Design the lowest cross member of a cage door. It should hinge the door, and also stop it from swinging inward.

Distances run from the hinge jamb's axis toward the free edge:
- hinge jamb, 5 mm wire, at 0; latch jamb, also 5 mm, at 364.5 mm; a further jamb at 405 mm, to be left clear
- seven door bars of 2.2 mm, from 40.5 to 283.5 mm
- two door wires of 4 mm, at 324 and 347.25 mm

The bars and wires lie behind the member and reach upward from it. The door hangs outside the jambs and opens outward by more than 90°. It is coated before it is hung, and must then stay captive on the jamb.

A cat pushes the middle of the door with 100 N, which four such members share, 25 N each. Cats and hands touch the ends. We build 60,000 doors a year.

One bent wire can do both jobs, so neither a hinge nor a stop is added.

At the hinge it curls 210° round the jamb and ends in a 9 mm tail. The eye's inside radius is 3.1 mm, leaving 0.6 mm of play before the coat. The bender leaves the eye as a wider, open arc; a press closes it once the coated door is in place.

At the other end the wire runs past the latch jamb, overlaps it by 25 mm, and turns back 18 mm higher. The loop meets the jamb from outside and stops the door. Its return leg crosses both 4 mm wires and is welded to them, so the loop cannot spring.

Across 347 mm, 25 N gives 2,170 N·mm: 345 MPa in 4 mm wire, but 674 MPa in 3.2 mm. Hard-drawn mild steel yields at 550 MPa. Both ends are chamfered 0.6 mm.

The model, in CadQuery:

```python
"""Door bottom rail. x = 0 is midway between the hinge and latch jambs, with the hinge at +x; y is up, z outward."""

from math import cos, radians, sin
import cadquery as cq

HEAVY = 4
STOUT = 5
BLUNT = 0.6  # chamfer on the ends that stand out of the mesh
PLAY = 0.6  # round a wire that turns or slides, before the coat
BAR_PITCH = 40.5
DOOR_BARS = 8
JAMB_X = (DOOR_BARS + 1) / 2 * BAR_PITCH
EYE_R, EYE_CURL, EYE_TAIL = (HEAVY + STOUT) / 2 + PLAY, 210, 9
LOOP_X, LOOP_W, LOOP_END_X = -208, 18, -138


def eye_point(angle):
    """The point of the eye's centre line after this much of its turn."""
    return cq.Vector(JAMB_X + EYE_R * sin(angle), 0, EYE_R * (cos(angle) - 1))


turn = radians(EYE_CURL)
end = eye_point(turn)
tail = end + cq.Vector(cos(turn), 0, -sin(turn)) * EYE_TAIL

# The rail's free end, bent back; it lies on the latch jamb.
x = LOOP_X + LOOP_W / 2

path = (
    cq.Workplane("XY")
    .moveTo(LOOP_END_X, LOOP_W)
    .lineTo(x, LOOP_W)
    .threePointArc((LOOP_X, LOOP_W / 2), (x, 0))
    .lineTo(JAMB_X, 0)
    .threePointArc(eye_point(turn / 2).toTuple(), end.toTuple())
    .polyline([tail.toTuple()], includeCurrent=True)
    .wire()
)

result = (
    cq.Workplane("YZ", origin=(LOOP_END_X, LOOP_W, 0))
    .circle(HEAVY / 2)
    .sweep(path)
    .faces("%PLANE")
    .edges()
    .chamfer(BLUNT)
)
```
